The body of a solar floodlight holds everything, sheds 4 W of LED heat and keeps out jets (IP66). Datum: centre of the front rim; x across, y up, depth backwards; mm.

- Pane 167x189x3.1, front 1 deep. Sponge seal under it, centreline 163x185, 3.2 wide, squeezed to 3.4 high.
- Pane clips: M3 at (±89, ±64), 45 N each; feet 7x22, 3 deep, at x ±90.3.
- LED board 108x103 at (0, 23), back 34 deep; M3 at x ±34.2, y 23 and 23 ± 47.5.
- Reflector: M3 at (±68.5, 23), seat 22 deep.
- Control board and battery straps: M3 at x ±24 and ±45, y -62.5 ± 21, seats 14 deep.
- Boards and straps need locating before screwing.
- Battery Ø33x147 across, axis y -62.5, 33.8 deep.
- Bracket arms 167 apart; M6 pivots at y -39.5, 29.5 deep, carrying 30 N and 2 N m.
- M12 x 1.5 gland and vent behind.
- 60,000 yearly.

Heat, threads and a sealed tub in one piece point to pressure die casting in A380, powder coated; the volume pays for the die.

The floor and tub walls are 2.5 mm. Seven fins, 104 long and 15 high, stand behind the LED board. The battery gets a round trough instead of a deeper tub.

The rim carries a recess for the pane and, inside it, a groove with its floor 7.5 deep, which sets the seal's 3.4 mm. Pockets from front and back hollow the 9 mm frame to a 2.5 web, so it does not cool as a thick ring. Eight of them run through as drains.

M3 holes are cored for thread-rolling screws, and those inside the seal are blind. Eight cast pins, 2.8 across, locate boards and straps.

Flat pivot pads stand out from the drafted sides, with bosses inside for 12 mm of M6 thread. The gland and vent bosses give 8 mm of M12 thread.

The part in FreeCAD (millimetres):

```python
"""Housing."""

import math
import FreeCAD as App
import Part
from FreeCAD import Vector

WIDTH, HEIGHT, CORNER, FRAME = 192, 214, 22, 9
RIM, LEDGE = 11.5, 4.8
POCKET_OUT, POCKET_IN, POCKET_DEPTH = 1.8, 9.6, 3  # insets from the outline
POCKET_R = 1.2
END_PITCH, END_RIB, SIDE_PITCH, SIDE_RIB = 19.5, 3, 25.6, 2.2
EJECTOR_D, EJECTOR_MARK = 4, 0.2
TUB_INSET, FLOOR, WALL = 17.5, 34, 2.5
BACK = FLOOR + WALL
DRAFT, DRAFT_IN, DRAFT_RIM, ROOT_R = 1.5, 3, 4, 0.8
FINS, FIN_PITCH, FIN, FIN_LENGTH, FIN_HEIGHT, FIN_Y = 7, 11.4, 2.4, 104, 15, 33  # they leave a spanner room at gland and vent
POST, POST_TOP, POST_SPAN = 6.4, 14, 42
PIN_D, PIN_H, PIN_LEAD, PIN_OFFSET, PIN_RIB = 2.8, 3.2, 1.2, 7, 3.6  # cast pins locate the boards and straps until they are screwed down
GLAND_AT, GLAND_BOSS, GLAND_SEAT = (-57, -31), 17, 42
VENT_AT = (-GLAND_AT[0], GLAND_AT[1])  # lets warm air out, which would lift the glass off its seal
SEAL_INSET, GROOVE, GROOVE_FLOOR = 14.5, 3.7, 7.5
CLIP_X, CLIP_Y = 89, 2.5 * SIDE_PITCH
TONGUE_W = 11.5
ARRAY_Y, CUP_PITCH = 23, (68.4, 55.4)
WELL_X = 68.5
WELL_FOOT = 22
LED_SCREW_Y = 47.5
LED_PINS = [(0, 28), (-8, -28)]  # one is off centre, so that the board goes in one way only
CONTROL_X = 24
BATTERY_D = 33
BATTERY_Y = -62.5
BATTERY_DEPTH = 33.8
STRAP_X = 45
SPAN = 172
STRIP_T = 2.5
PIVOT_Y = -39.5
PIVOT_DEPTH = 29.5
PIVOT_ROOM = 0.15  # for the coats of arm and pad
PIVOT_FACE = SPAN / 2 - STRIP_T - PIVOT_ROOM
PIVOT_PAD, PIVOT_BOSS, PIVOT_BOSS_L, PIVOT_SPOT = 14, 11, 17, 28
CLIPS = [(sx * CLIP_X, sy * CLIP_Y) for sx in (1, -1) for sy in (1, -1)]
LED_SCREWS = [(s * CUP_PITCH[0] / 2, row * LED_SCREW_Y) for s in (1, -1) for row in (1, 0, -1)]  # each field of LEDs lies between two
BOARD_BOSSES = [(x, ARRAY_Y + y) for x, y in LED_SCREWS]
PORTS = [GLAND_AT, VENT_AT]
WELLS = [(s * WELL_X, ARRAY_Y) for s in (1, -1)]
CONTROL_POSTS, STRAP_POSTS = ([(sx * x, BATTERY_Y + sy * POST_SPAN / 2) for sx in (1, -1) for sy in (1, -1)] for x in (CONTROL_X, STRAP_X))
CONTROL_PINS = [(s * (CONTROL_X + PIN_OFFSET), -POST_SPAN / 2) for s in (1, -1)]  # on the board, beside its lower screws
POST_PINS = [(x, BATTERY_Y + y) for x, y in CONTROL_PINS] + [(x + math.copysign(PIN_OFFSET, x), y) for x, y in STRAP_POSTS]
PILOT = (2.85, 2.6)  # across the mouth and the end
CORED = [
    *[((x, y, -POCKET_DEPTH), FRAME - POCKET_DEPTH) for x, y in CLIPS],
    *[((x, y, -FLOOR), 7.7) for x, y in BOARD_BOSSES],
    *[((x, y, -WELL_FOOT), 7.5) for x, y in WELLS],
    *[((x, y, -POST_TOP), 7.5) for x, y in CONTROL_POSTS + STRAP_POSTS],
]
TAPPED = [
    *[((s * PIVOT_FACE, PIVOT_Y, -PIVOT_DEPTH), (-s, 0, 0), 6, 1, 12, 14) for s in (1, -1)],
    *[((x, y, -GLAND_SEAT), (0, 0, 1), 12, 1.5, 11.5, 14) for x, y in PORTS],  # M12 x 1.5 cable gland and vent
]
X, Y, Z = Vector(1, 0, 0), Vector(0, 1, 0), Vector(0, 0, 1)


def front(part, depth):
    return part.translated(Vector(0, 0, -depth))


def rear(part, depth):
    """Turns what stands on z = 0 toward the back, so that a taper narrows that way; its x is the lamp's -x."""
    return part.rotated(Vector(), Y, 180).translated(Vector(0, 0, -depth))


def narrowing(height, draft):
    return height * math.tan(math.radians(draft))


def block(width, length, height, inset_x, inset_y):
    """A block on z = 0 whose top is inset on each side."""
    x, y = width / 2, length / 2
    wedge = Part.makeWedge(-x, 0, -y, inset_y - y, inset_x - x, x, height, y, y - inset_y, x - inset_x)
    return wedge.rotated(Vector(), X, 90)


def boss(radius, height, draft):
    return Part.makeCone(radius, radius - narrowing(height, draft), height)


def rounded(width, length, radius, height, draft):
    """A drafted block on z = 0 with round corners."""
    inset = narrowing(height, draft)
    x, y = width / 2 - radius, length / 2 - radius
    parts = [block(width, 2 * y, height, inset, 0), block(2 * x, length, height, 0, inset)]
    for n, (cx, cy) in enumerate(((x, y), (-x, y), (-x, -y), (x, -y))):
        corner = Part.makeCone(radius, radius - inset, height, Vector(), Z, 90)
        parts.append(corner.rotated(Vector(), Z, 90 * n).translated(Vector(cx, cy, 0)))
    return parts[0].multiFuse(parts[1:]).removeSplitter()


def contour(inset, height, draft):
    return rounded(WIDTH - 2 * inset, HEIGHT - 2 * inset, CORNER - inset, height, draft)


def turned(*profile):
    points = [Vector(x, 0, z) for x, z in profile]
    return Part.Face(Part.makePolygon(points + points[:1])).revolve(Vector(), Z, 360)


def copies(part, places):
    return Part.makeCompound([part.translated(Vector(*place)) for place in places])


def fillet_end(part, z, radius):
    """Rounds the edges of the flat end at this height."""
    edges = [edge for edge in part.Edges if all(abs(v.Z - z) < 0.01 for v in edge.Vertexes)]
    return part.makeFillet(radius, edges)


def roots(part, depth):
    """The edges round all that stands on the largest flat face at this depth."""
    flats = [
        face
        for face in part.Faces
        if isinstance(face.Surface, Part.Plane) and all(abs(v.Z + depth) < 0.01 for v in face.Vertexes)
    ]
    largest = max(flats, key=lambda face: face.Area)
    outer = largest.OuterWire
    return [edge for wire in largest.Wires if not wire.isSame(outer) for edge in wire.Edges]


def rim_pocket(width, length, depth):
    return rounded(width, length, POCKET_R, depth, DRAFT_RIM)


def corner_pockets(depth):
    """The pockets round the four corners of the frame, standing on z = 0."""

    def outline(z):
        inset = narrowing(z, DRAFT_RIM)
        r = POCKET_R - inset
        left = 3.5 * END_PITCH + END_RIB / 2 + inset
        low = 3 * SIDE_PITCH + SIDE_RIB / 2 + inset
        x_mid, y_mid = WIDTH / 2 - CORNER, HEIGHT / 2 - CORNER
        x_out, y_out = WIDTH / 2 - POCKET_OUT - inset, HEIGHT / 2 - POCKET_OUT - inset
        x_in, y_in = WIDTH / 2 - POCKET_IN + inset, HEIGHT / 2 - POCKET_IN + inset
        bends = []
        for x, y, radius, start, end in (
            (x_mid, y_mid, x_out - x_mid, 90, 0),
            (x_out - r, low + r, r, 0, -90),
            (x_in + r, low + r, r, 270, 180),
            (x_mid, y_mid, x_in - x_mid, 0, 90),
            (left + r, y_in + r, r, 270, 180),
            (left + r, y_out - r, r, 180, 90),
        ):
            angles = [math.radians(a) for a in (start, (start + end) / 2, end)]
            bends.append([Vector(x + radius * math.cos(a), y + radius * math.sin(a), z) for a in angles])
        edges = []
        for bend, following in zip(bends, bends[1:] + bends[:1]):
            edges.append(Part.Arc(*bend).toShape())
            edges.append(Part.LineSegment(bend[2], following[0]).toShape())
        return Part.Wire(edges)

    pocket = Part.makeLoft([outline(0), outline(depth)], True, True)
    pocket = fillet_end(pocket, depth, ROOT_R)
    pockets = [pocket, pocket.mirror(Vector(), X)]
    return pockets + [part.mirror(Vector(), Y) for part in pockets]


def rim_pockets(depth, slot_depth=0, clip_rib=0):
    """The ring of pockets in the frame, standing on z = 0; from behind, a rib is left under each clip screw."""
    middle = (POCKET_OUT + POCKET_IN) / 2
    x, y = WIDTH / 2 - middle, HEIGHT / 2 - middle
    across = POCKET_IN - POCKET_OUT
    end, side = END_PITCH - END_RIB, SIDE_PITCH - SIDE_RIB

    ends = [(n * END_PITCH, s * y) for n in (-2, 0, 2) for s in (1, -1)]
    sides = [(s * x, n * SIDE_PITCH) for n in (-1.5, -0.5, 0.5, 1.5) for s in (1, -1)]
    beside_clips = [(s * x, t * CLIP_Y) for s in (1, -1) for t in (1, -1)]
    clip_side = side
    if clip_rib:
        clip_side = (side - clip_rib) / 2
        shift = (clip_side + clip_rib) / 2
        beside_clips = [(px, py + t * shift) for px, py in beside_clips for t in (1, -1)]

    pockets = corner_pockets(depth)
    for width, length, places in ((end, across, ends), (across, side, sides), (across, clip_side, beside_clips)):
        pocket = fillet_end(rim_pocket(width, length, depth), depth, ROOT_R)
        pockets += copies(pocket, places).Solids
    if slot_depth:
        slots = [(n * END_PITCH, s * y) for n in (-3, -1, 1, 3) for s in (1, -1)]
        pockets += copies(rim_pocket(end, across, slot_depth), slots).Solids
    return Part.makeCompound(pockets)


def trough(radius, inset):
    """A round trough under the battery, whose ends run on from the tub's side walls."""
    height = FLOOR + BATTERY_D
    bed = block(WIDTH - 2 * inset, HEIGHT - 2 * inset, height, narrowing(height, DRAFT_IN), 0)
    battery = Part.makeCylinder(radius, WIDTH, Vector(-WIDTH / 2, BATTERY_Y, 0.5 - BATTERY_DEPTH), X)
    return rear(bed, LEDGE).common(battery)


def housing_casting():
    """The housing as it leaves the die, which parts at the back of the frame."""
    trough_r = BATTERY_D / 2 + 0.5
    pin_r, slope = PIN_D / 2, math.tan(math.radians(DRAFT_IN))
    pin = turned((0, -1), (pin_r + slope, -1), (pin_r - slope * (PIN_H - PIN_LEAD), PIN_H - PIN_LEAD), (pin_r / 2, PIN_H), (0, PIN_H))
    casting = front(fillet_end(contour(0, FRAME, DRAFT), FRAME, 0.6), FRAME)

    # Tub, with pads for the pivots
    tub = fillet_end(contour(TUB_INSET - WALL, BACK - LEDGE, DRAFT_IN), BACK - LEDGE, 4)
    casting = casting.fuse(rear(tub, LEDGE)).removeSplitter()
    casting = casting.makeFillet(ROOT_R, roots(casting, FRAME))
    pad = rounded(12, PIVOT_PAD, 2, BACK - FRAME, DRAFT)
    pads = copies(pad, [(s * (PIVOT_FACE - 5), PIVOT_Y) for s in (1, -1)])
    casting = casting.fuse(rear(pads, FRAME)).removeSplitter()

    # Battery trough, bosses for gland and vent, and cooling fins
    casting = casting.fuse(trough(trough_r + WALL, TUB_INSET - WALL)).removeSplitter()
    port_bosses = copies(boss(GLAND_BOSS / 2 + 0.4, GLAND_SEAT - FLOOR, DRAFT_IN), PORTS)
    casting = casting.fuse(rear(port_bosses, FLOOR))
    fin = rounded(FIN, FIN_LENGTH, 1, FIN_HEIGHT, DRAFT)
    fins = copies(fin, [((n - (FINS - 1) / 2) * FIN_PITCH, FIN_Y) for n in range(FINS)])
    casting = casting.fuse(rear(fins, BACK))
    board_boss = boss(POST / 2 + 0.3, 8, DRAFT).rotated(Vector(), Z, 90)  # its seam lies within the fin
    casting = casting.fuse(rear(copies(board_boss, BOARD_BOSSES), BACK)).removeSplitter()
    casting = casting.makeFillet(ROOT_R, roots(casting, BACK))

    # Glass recess, seal groove and the room inside
    casting = casting.cut(rear(contour(RIM, LEDGE, DRAFT_IN), 0))
    groove_depth = GROOVE_FLOOR - LEDGE
    groove = contour(SEAL_INSET - GROOVE / 2, groove_depth, 5)
    land = contour(SEAL_INSET + GROOVE / 2 - narrowing(groove_depth, 5), groove_depth, 5)
    groove = rear(groove, LEDGE).cut(front(land, GROOVE_FLOOR))
    casting = casting.cut(fillet_end(groove, -GROOVE_FLOOR, 0.6))
    room = fillet_end(contour(TUB_INSET, FLOOR - LEDGE, DRAFT_IN), FLOOR - LEDGE, 1.5)
    casting = casting.cut(rear(room, LEDGE))
    casting = casting.cut(trough(trough_r, TUB_INSET)).removeSplitter()

    # Posts and pivot bosses
    for places, top in ((CONTROL_POSTS + STRAP_POSTS, POST_TOP), (WELLS, WELL_FOOT)):
        foot_r = POST / 2 + narrowing(FLOOR - top, DRAFT)
        casting = casting.fuse(front(copies(boss(foot_r, FLOOR - top, DRAFT), places), FLOOR))
    rib_height = FLOOR - POST_TOP - 1
    rib_inset = narrowing(rib_height, DRAFT)
    tie = block(POST - 1.5, 5, rib_height, rib_inset, rib_inset)  # ties the lower posts to the wall
    ties = copies(tie, [(x, y - POST / 2 - 1) for x, y in CONTROL_POSTS + STRAP_POSTS if y < BATTERY_Y])
    casting = casting.fuse(front(ties, FLOOR))
    pivot_boss = rounded(PIVOT_BOSS_L - 1, PIVOT_BOSS + 0.6, 2, FLOOR + 1 - PIVOT_DEPTH + PIVOT_BOSS / 2, DRAFT)
    pivot_bosses = copies(pivot_boss, [(s * (PIVOT_FACE - (PIVOT_BOSS_L + 3) / 2), PIVOT_Y) for s in (1, -1)])
    casting = casting.fuse(front(pivot_bosses, FLOOR + 1))
    for s in (1, -1):
        spot = Vector(s * (PIVOT_FACE + 1) + 1, PIVOT_Y, -PIVOT_DEPTH)
        casting = casting.cut(Part.makeCylinder(PIVOT_SPOT / 2, 2, spot, Vector(-1, 0, 0)))

    # Locating pins: on the floor for the LED board, on ribs from the posts for control board and straps
    rib = PIN_RIB + 2 * rib_inset
    rib_end = Part.makeCone(rib / 2, PIN_RIB / 2, rib_height, Vector(), Z, 180).rotated(Vector(), Z, -90)
    bar = block(PIN_OFFSET, rib, rib_height, 0, rib_inset).translated(Vector(-PIN_OFFSET / 2, 0, 0))
    bar = bar.fuse(rib_end).removeSplitter()
    ribs = [bar.rotated(Vector(), Z, 0 if x > 0 else 180).translated(Vector(x, y, -FLOOR)) for x, y in POST_PINS]
    casting = casting.fuse(Part.makeCompound(ribs))
    pins = [(x, ARRAY_Y + y, -FLOOR) for x, y in LED_PINS] + [(x, y, -POST_TOP) for x, y in POST_PINS]
    casting = casting.fuse(copies(pin, pins)).removeSplitter()

    # Pockets and drain slots in the frame, notches for the clips' tongues, ejector marks in the corners
    casting = casting.cut(rear(rim_pockets(POCKET_DEPTH, slot_depth=FRAME), 0))
    casting = casting.cut(front(rim_pockets(FRAME - POCKET_DEPTH - WALL, clip_rib=POST + 1), FRAME))
    notch_inset = narrowing(POCKET_DEPTH, DRAFT_RIM)
    notch = block(5, TONGUE_W + 0.8, POCKET_DEPTH, notch_inset, notch_inset)
    notch_x = (WIDTH - RIM - POCKET_IN) / 2
    notches = copies(notch, [(sx * notch_x, sy * CLIP_Y) for sx in (1, -1) for sy in (1, -1)])
    casting = casting.cut(rear(notches, 0)).removeSplitter()
    corner = CORNER - (CORNER - (POCKET_OUT + POCKET_IN) / 2) * math.cos(math.radians(45))
    mark_x, mark_y = WIDTH / 2 - corner, HEIGHT / 2 - corner
    mark = boss(EJECTOR_D / 2, EJECTOR_MARK, DRAFT_RIM)
    marks = copies(mark, [(sx * mark_x, sy * mark_y) for sx in (1, -1) for sy in (1, -1)])
    casting = casting.cut(rear(marks, POCKET_DEPTH))
    for mouth, depth in CORED:
        casting = casting.cut(Part.makeCone(PILOT[0] / 2, PILOT[1] / 2, depth, Vector(*mouth), Vector(0, 0, -1)))
    return casting


def tapped_hole(mouth, way, thread, pitch, tapped, drilled):
    r = (thread - pitch) / 2
    hole = turned((0, 0), (thread / 2, 0), (thread / 2, tapped), (r, tapped), (r, drilled), (0, drilled + 0.6 * r))
    hole.Placement = App.Placement(Vector(*mouth), App.Rotation(Z, Vector(*way)))
    return hole


housing = housing_casting()
for hole in TAPPED:
    housing = housing.cut(tapped_hole(*hole))

result = housing
Part.show(result)
```
